- Joins a lamp's lower arm to an upright swivel. One goes at each end of the arm, the second upside down; 6,000 a year.
- Datum: the mating piece's bearing face, 16.9 mm across, on the swivel axis. A 0.5 mm washer of the same diameter lies on it.
- A tooth on that face, 1.8 mm wide, 2.4 mm long and 1.5 mm high on a 6.2 mm radius, must stop the joint after 330 degrees, with the dead angle on the arm's side.
- The pivot is a hollow screw with a 9 mm shank. Its flange, 11.9 mm across, has its underside 4.5 mm from the datum. Between flange and knuckle go disc springs (1.4 mm) and a 12 mm shim (0.3 mm).
- The arm is a steel tube, 9.5 mm outside and 7.5 mm inside, square to the axis and 9.5 mm from the datum.
- Two 2.3 mm leads run from pivot to arm.
- The far end is closed by a flush cap: M13 x 0.5, head 14.5 x 0.8 mm, 3.5 mm deep.
- Loads: 205 N of spring force, 1.5 N m of overhang, up to 1.5 N m at the stop.

Nearly everything here is round and on one axis, so I turn the knuckle from both ends of a free-cutting steel bar. Steel also keeps its strength when the arm is silver-brazed in.

The body is 18.5 mm across and 20 mm long. A cup 17.1 mm wide and 1 mm deep hides the washer and the mating face. Behind it a 2.3 mm ledge with a 9.1 mm hole turns on the pivot's shank. The 12.1 mm chamber beyond holds shim, springs and flange, and leaves the leads room to bend into the arm.

The stop groove is milled in the cup's floor, 2.2 mm wide and 1.2 mm deep, round all but the arm's side. It leaves 1.1 mm of ledge over the chamber. Its arc is 332 degrees, which with the tooth's length gives a swing of 330.

The arm's hole, 9.6 mm, is drilled from the side and stops just short of the chamber, so the tube seats at a fixed depth. A 7.5 mm way carries on to the axis and is deburred for the leads. The far end is recessed and threaded for the flush cap.

The part in FreeCAD (millimetres):

```python
"""Knuckle. The cup's rim lies on z = 0 and the mating face, the datum, at z = 0.5; the arm points to +x."""

import FreeCAD as App
import Part
from FreeCAD import Vector
from math import cos, degrees, radians, sin, tan

EDGE = 0.3  # broken edges of turned pieces
THROUGH = 30  # length of a cut that runs out of a small piece
KNUCKLE_D = 18.5
KNUCKLE_H = 20
ARM_BORE, ARM_HOLE, ARM_END = 7.5, 9.6, 6.1  # the tube ends just outside the knuckle's chamber
CUP_D = 17.1
FACE_IN = 0.5
FRICTION_T = 0.5
LEDGE_Z, CHAMBER_D = 3.3, 12.1
CAP_SEAT = 14.7
CAP_T = 0.8
CAP_THREAD = 13
CAP_PITCH = 0.5
CAP_TAP = 4.3
CAP_BORE = 5.1
PIVOT_BORE = 9.1
TOOTH_L = 2.4
STOP_R = 6.2
GROOVE_W = 2.2
GROOVE_H = 1.2
SWING = 330
CUP_H = FACE_IN + FRICTION_T
GROOVE_ARC = SWING + degrees((TOOTH_L - GROOVE_W) / STOP_R)


def stop_groove():
    """The stop tooth's groove: a round-ended arc, open towards +x."""
    a = radians(180 - GROOVE_ARC / 2)
    r = GROOVE_W / 2
    inner, outer = STOP_R - r, STOP_R + r
    tip_x = STOP_R * cos(a) + r * sin(a)
    tip_y = STOP_R * sin(a) - r * cos(a)
    outer_start = Vector(outer * cos(a), outer * sin(a), CUP_H)
    outer_end = Vector(outer * cos(a), -outer * sin(a), CUP_H)
    inner_start = Vector(inner * cos(a), inner * sin(a), CUP_H)
    inner_end = Vector(inner * cos(a), -inner * sin(a), CUP_H)
    outline = Part.Wire([
        Part.Arc(outer_start, Vector(-outer, 0, CUP_H), outer_end).toShape(),
        Part.Arc(outer_end, Vector(tip_x, -tip_y, CUP_H), inner_end).toShape(),
        Part.Arc(inner_end, Vector(-inner, 0, CUP_H), inner_start).toShape(),
        Part.Arc(inner_start, Vector(tip_x, tip_y, CUP_H), outer_start).toShape(),
    ])
    return Part.Face(outline).extrude(Vector(0, 0, GROOVE_H))


# the turned body: half section, as (radius, height)
section = [
    (PIVOT_BORE / 2, CUP_H),
    (CUP_D / 2, CUP_H),
    (CUP_D / 2, 0),
    (KNUCKLE_D / 2 - EDGE, 0),
    (KNUCKLE_D / 2, EDGE),
    (KNUCKLE_D / 2, KNUCKLE_H - EDGE),
    (KNUCKLE_D / 2 - EDGE, KNUCKLE_H),
    (CAP_SEAT / 2, KNUCKLE_H),
    (CAP_SEAT / 2, KNUCKLE_H - CAP_T),
    (CAP_THREAD / 2, KNUCKLE_H - CAP_T),
    (CAP_THREAD / 2, KNUCKLE_H - CAP_TAP),
    ((CAP_THREAD - CAP_PITCH) / 2, KNUCKLE_H - CAP_TAP),
    ((CAP_THREAD - CAP_PITCH) / 2, KNUCKLE_H - CAP_BORE),
    (CHAMBER_D / 2, KNUCKLE_H - CAP_BORE),
    (CHAMBER_D / 2, LEDGE_Z),
    (PIVOT_BORE / 2, LEDGE_Z),
]
profile = Part.makePolygon([Vector(x, 0, z) for x, z in section + section[:1]])
knuckle = Part.Face(profile).revolve(Vector(0, 0, 0), Vector(0, 0, 1), 360)
knuckle = knuckle.cut(stop_groove())

# Drilled from +x: the arm's socket, whose point it seats on, and the cord's way on to the axis.
arm_seat = Vector(ARM_END, 0, KNUCKLE_H / 2)
socket = Part.makeCylinder(ARM_HOLE / 2, THROUGH, arm_seat, Vector(1, 0, 0))
point_h = ARM_HOLE / 2 / tan(radians(118 / 2))
point = Part.makeCone(ARM_HOLE / 2, 0, point_h, arm_seat, Vector(-1, 0, 0))
bore = Part.makeCylinder(ARM_BORE / 2, ARM_END, arm_seat, Vector(-1, 0, 0))
knuckle = knuckle.cut(socket).cut(point.fuse(bore))

result = knuckle.removeSplitter()
Part.show(result)
```
